- Carries an encoder's glass disc on the rear end of a motor shaft.
- Datum: a step on the shaft, 11 mm across, facing rearward.
- Behind the step the shaft is 7.99 mm in diameter and 12.6 mm long. A flat, 3.4 mm from the axis, runs from 3.6 mm behind the step to the end.
- Disc: 36 mm outside, 12 mm bore, 1 mm thick. Its reading face points forward and must lie in the plane of the step, since the read head stands 0.75 mm in front of it.
- The disc is bonded on, and centred by its track under a microscope while the adhesive sets.
- A fixed cap leaves a room 38 mm across and 14 mm deep behind the step.
- Up to 1,000 rpm and 110 °C. Must come off for service.
- 3,000 a year.

The gap to the read head should need no setting. So the hub's front face butts on the shaft's step, and the disc's seat lies exactly one disc thickness, 1 mm, behind that face. Bore, spigot and seat are turned in one chucking, which keeps the disc square to the shaft.

The spigot is 11.94 mm, 0.06 under the disc's bore: enough play to centre the disc by its track. Behind it a 24 mm flange, 2 mm thick, gives the adhesive its area.

The 8 mm bore slides on the shaft. A 0.4 mm chamfer at its mouth keeps the corner of the step from holding the hub off.

An M3 set screw, 7 mm from the front face, lands on the flat, so its mark never stops the hub from being drawn off. The boss is 16 mm across, which buries a 4 mm long screw completely. Aluminium bar is light and cuts easily.

CAD program (build123d, mm):

```python
"""Encoder hub."""

from build123d import *

DISC_T = 1
DISC_BORE = 12
HUB_D, HUB_L, HUB_FLANGE_D, HUB_FLANGE_T, HUB_BORE, HUB_LEAD_IN, SET_SCREW_Z = 16, 11, 24, 2, 8, 0.4, 7
ON_BASE = (Align.CENTER, Align.CENTER, Align.MIN)


def outline(corners, plane=Plane.XY):
    """A face through corners (x, y) or (x, y, radius)."""
    with BuildSketch(plane) as sketch:
        with BuildLine():
            FilletPolyline([c[:2] for c in corners], radius=[c[2] if len(c) > 2 else 0 for c in corners], close=True)
        make_face()
    return sketch.sketch


def spin(profile, mode=Mode.ADD):
    """Revolves corners (r, z) or (r, z, radius) about z."""
    return revolve(outline(profile, Plane.XZ), Axis.Z, mode=mode)


def hub_profile():
    """From the disc's side: spigot, flange, boss."""
    spigot, boss, back = DISC_BORE / 2 - 0.03, HUB_D / 2, DISC_T + HUB_FLANGE_T
    return [(spigot - 0.3, 0), (spigot, 0.3), (spigot, DISC_T), (HUB_FLANGE_D / 2, DISC_T), (HUB_FLANGE_D / 2, back), (boss, back), (boss, HUB_L - 0.3), (boss - 0.3, HUB_L)]


bore = HUB_BORE / 2
with BuildPart() as hub:
    spin([(bore, HUB_LEAD_IN), (bore + HUB_LEAD_IN, 0), *hub_profile(), (bore, HUB_L)])
    with Locations(Location((0, 0, SET_SCREW_Z), (-90, 0, 0))):
        Cylinder(3 / 2, HUB_D, align=ON_BASE, mode=Mode.SUBTRACT)

result = hub.part
```
